When the dust bin of a floor robot is lifted out, nothing should fall back through its inlet. A flap inside the bin closes it and must open by suction alone.

Heights are above the floor on which the robot drives, widths from the inlet's middle.

- Inlet: 60 wide, from height 27.5 to 44, in an upright wall 2 mm thick.
- The same wall has three 3 mm holes at height 51, at −20, 0 and 20.
- The bin's own floor lies at height 14.8, its lid at 71.5.
- Suction reaches 8,000 Pa at the fan, but the flap should already open well at 100 Pa.
- Fine dust, hair, and now and then a rinse under the tap.
- Must be replaceable by hand.
- 60,000 a year.

One sheet of silicone can be seal, hinge and fastener together. It stays supple, and water doesn't harm it.

The sheet is 1 mm thick and 66 wide, and runs from height 25 to 55. It overlaps the inlet by 3 mm at the sides and 2.5 at the bottom. Above the inlet it bends just below its fixing, so there is no separate hinge to clog.

At 100 Pa the inlet's 60 × 16.5 mm feels 0.1 N, about 15 mm below the fixing. With a modulus near 2 MPa the sheet bends about 10 mm there, so it opens early. With the suction off it springs back against the wall.

Three pegs of 3 mm go through the wall's holes. Their 4 mm heads taper, so they push through by hand and hold behind the wall. The shanks are 2.05 long for the 2 mm wall, which holds the sheet flat.

CAD program (build123d, mm):

```python
"""Inlet flap, drawn shut. x is the height above the floor, the inlet's middle is at y = 9, and z = 0 is the wall's inner face; the pegs point to -z."""

import math
from build123d import *

THIN = 2.0
DRAFT = 0.6
ROLLER_X = 9
HOUSING_SHELF = 27
THROAT_X = (-21, 39)
THROAT_TOP = 44


def sin(a):
    return math.sin(math.radians(a))


def tan(a):
    return math.tan(math.radians(a))


def outline(corners):
    """A sketch through corners (x, y), or (x, y, radius) where they are rounded."""
    if sum(a[0] * b[1] - a[1] * b[0] for a, b in zip(corners, [*corners[1:], corners[0]])) < 0:
        corners = corners[::-1]
    points, turns = [Vector(*c[:2]) for c in corners], []
    for k, (corner, p) in enumerate(zip(corners, points)):
        r = corner[2] if len(corner) > 2 else 0
        back, on = (points[k - 1] - p).normalized(), (points[(k + 1) % len(points)] - p).normalized()
        half = back.get_angle(on) / 2
        turns.append((p + back * r / tan(half), p + (back + on).normalized() * (r / sin(half) - r), p + on * r / tan(half)) if r else (p,))
    edges = []
    for turn, after in zip(turns, [*turns[1:], turns[0]]):
        if len(turn) > 1:
            edges.append(Edge.make_three_point_arc(*turn))
        if (after[0] - turn[-1]).length > 1e-6:
            edges.append(Edge.make_line(turn[-1], after[0]))
    return Face(Wire(edges))


def rect(xs, ys, r=0):
    return outline([(xs[0], ys[0], r), (xs[1], ys[0], r), (xs[1], ys[1], r), (xs[0], ys[1], r)])


def wider(ends, by):
    return ends[0] - by, ends[1] + by


def disc(d, at=(0, 0)):
    return Face(Wire.make_circle(d / 2, Plane((at[0], at[1], 0))))


def discs(d, points):
    return [disc(d, p) for p in points]


def prism(sketch, start, end, draft=DRAFT, plane=Plane.XY):
    """The sketch extruded from start to end; it narrows toward end by the draft."""
    solid = Solid.extrude(Pos(0, 0, start) * sketch, (0, 0, end - start))
    if draft:
        sides = [f for f in solid.faces() if abs(f.normal_at().Z) < 0.5]
        solid = solid.draft(sides, Plane((0, 0, start), z_dir=(0, 0, end - start)), draft)
    return plane.location * solid


def pad(sketches, start, end, draft=DRAFT, plane=Plane.XY, mode=Mode.ADD):
    add([prism(s, start, end, draft, plane) for s in (sketches if isinstance(sketches, list) else [sketches])], mode=mode)


def flap_pegs():
    return [(THROAT_TOP + 7, ROLLER_X + 20 * k) for k in (-1, 0, 1)]


with BuildPart() as flap:
    pad(rect((HOUSING_SHELF - 2, THROAT_TOP + 11), wider(THROAT_X, 3), 3), 0, 1, 0)
    pad(discs(3, flap_pegs()), 0, -THIN - 0.05, 0)
    pad(discs(4, flap_pegs()), -THIN - 0.05, -THIN - 0.8, 40)

result = flap.part
```
